Design the piece that joins the head of a delivery robot to its column. All positions are from the middle column thread, on the column's upright front face.

- Column: three M6 threads in a row, at x = -60, 0 and 60 mm.
- Head: its flat back faces down and aft at 45 degrees. Four M5 screws come out of it, driven from inside the head, at x = ±60. One pair leaves the surface 25 mm aft and 75 mm up, the other 44 mm aft and 94 mm up.
- Cables pass into the head through a slot 70 mm wide and 28 mm long, centred 33 mm aft and 83 mm up.
- The head weighs 2.4 kg. A push of 150 N, straight down, may act on its emergency stop, 136 mm aft.
- Indoors; 2,000 a year.

The two faces meet at 45 degrees, so a single bend in a wide strip joins them. I use 3 mm S355, 160 mm wide, laser-cut and powder coated. One leg lies against the column's front, the other under the head's back.

The push on the stop decides the thickness. The weakest section is at the lower pair of head screws, where slot and holes leave about 84 mm of width. There the push acts at 111 mm and gives about 17 N m. Over a section modulus of 126 mm3 that is 135 MPa, less than half the yield strength.

The cable slot matches the head's, with corners rounded to 10 mm. The M5 screws arrive from inside the head, where no one can hold a nut behind the bracket, so four 6.4 mm holes take clinch nuts. Three 6.6 mm holes take the column's M6 screws.

The model, in build123d:

```python
"""Neck bracket, where it stands in the robot: the origin is on the floor, +y is aft and +z up, and the middle column thread lies at (0, -214, 1000)."""

import math
from build123d import *

ACROSS = Vector(1, 0, 0)
CLEAR = {3: 3.4, 4: 4.5, 5: 5.5, 6: 6.6, 8: 9, 10: 11}  # clearance holes
CLINCH = {4: (5.4, 7.9, 2), 5: (6.4, 8.7, 2), 6: (8.7, 11, 4)}  # shank, body, height
GAP = 0.4  # between two shells
SENSOR_Z = (346, 560, 780, 1000)
HEAD_TILT = 35
HEAD = Plane((0, -213, 1167), x_dir=(1, 0, 0), z_dir=(0, -math.cos(math.radians(HEAD_TILT)), math.sin(math.radians(HEAD_TILT))))
HEAD_DEEP = 62
HEAD_WEDGE = 0.176
DOME = [(0, 155.5, -114, 154), (7, 154, -107, 152.5), (13, 150, -99, 148), (17.5, 143.5, -91, 142), (20, 135, -83, 134), (21, 126, -75, 125)]
NECK_SCREWS, NECK_SLOT, NECK_SLOT_Y, NECK_HALF = [(x, y) for x in (-60, 60) for y in (-62, -35)], (70, 28), -50, 80
STEEL = 3
UPRIGHT_Y = (-214, -180)
CROSS_Z = (SENSOR_Z[0], 670, SENSOR_Z[3])
NECK_BOLT_X = (-60, 0, 60)


def seat(at, way, across=None):
    """A plane through a point, its z along way."""
    return Plane(Vector(at), x_dir=across, z_dir=way)


def within(frame, face):
    """A plane of a sub-assembly, as it stands in the robot."""
    return Plane(frame.location * face.location)


def spots(face, points):
    """Planes like this one, at points of it."""
    return [seat(face.from_local_coords(point), face.z_dir, face.x_dir) for point in points]


def pierce(face, points, d, depth):
    """Holes in the part that is being built, down from a plane."""
    add([Solid.make_cylinder(d / 2, depth, at.reverse()) for at in spots(face, points)], mode=Mode.SUBTRACT)


def rounded(width, height, r):
    """A rectangle with round corners; a slot or a disc where r is half its height."""
    with BuildSketch() as shape:
        if 2 * r < height:
            RectangleRounded(width, height, r)
        elif width > height:
            SlotOverall(width, height)
        else:
            Circle(height / 2)
    return shape.face()


def pocket(face, size, r, depth, way=None, reach=12):
    """What a rebate or opening takes out of a wall: from depth under a plane, outward along way."""
    way = Vector(way or face.z_dir)
    floor = seat(face.origin - way * depth / way.dot(face.z_dir), face.z_dir, face.x_dir)
    return Solid.extrude(floor * rounded(*size, r), way * reach)


def strip(points, t):
    """Section of a bent sheet whose middle follows the points; the inside radius is one thickness."""
    points = [Vector(p) for p in points]
    ways = [(b - a).normalized() for a, b in zip(points, points[1:])]
    lefts = [Vector(-w.Y, w.X) for w in ways]
    mitres = [lefts[0], *((a + b) / (1 + a.dot(b)) for a, b in zip(lefts, lefts[1:])), lefts[-1]]
    sides = {s: [p + m * s * t / 2 for p, m in zip(points, mitres)] for s in (1, -1)}
    with BuildSketch() as section:
        Polygon(*sides[-1], *sides[1][::-1], align=None)
        for k, (a, b) in enumerate(zip(ways, ways[1:]), 1):
            for s, corners in sides.items():
                fillet(section.vertices().sort_by_distance(corners[k])[0], t if s * a.cross(b).Z > 0 else 2 * t)
    return section.face()


def dome_face(y, x=0):
    """The plane of the head's flat back."""
    return seat((x, y, -HEAD_DEEP - GAP - DOME[-1][0] - HEAD_WEDGE * y), (0, -HEAD_WEDGE, -1), ACROSS)


NECK_FACE = within(HEAD, dome_face(0))
NECK_SEATS = [within(HEAD, dome_face(y, x)) for x, y in NECK_SCREWS]


def on_plane(face, y=None, z=None):
    """The point (y, z) of a plane that lies along x."""
    at, n = face.origin, face.z_dir
    return (y, at.Z - (y - at.Y) * n.Y / n.Z) if z is None else (at.Y - (z - at.Z) * n.Z / n.Y, z)


y, middle = UPRIGHT_Y[0] - STEEL / 2, NECK_FACE.offset(STEEL / 2)
faces = [face.offset(STEEL) for face in NECK_SEATS]
with BuildPart() as bracket:
    with BuildSketch(Plane.YZ):
        add(strip([(y, CROSS_Z[2] - 16), on_plane(middle, y), on_plane(middle, faces[1].origin.Y + 7)], STEEL))
    extrude(amount=NECK_HALF, both=True)
    pierce(Plane.XZ.offset(STEEL - UPRIGHT_Y[0]), [(x, CROSS_Z[2]) for x in NECK_BOLT_X], CLEAR[6], STEEL)
    for face in faces:
        pierce(face, [(0, 0)], CLINCH[5][0], STEEL)
    add(pocket(within(HEAD, dome_face(NECK_SLOT_Y)), NECK_SLOT, 10, 1), mode=Mode.SUBTRACT)

result = bracket.part
```
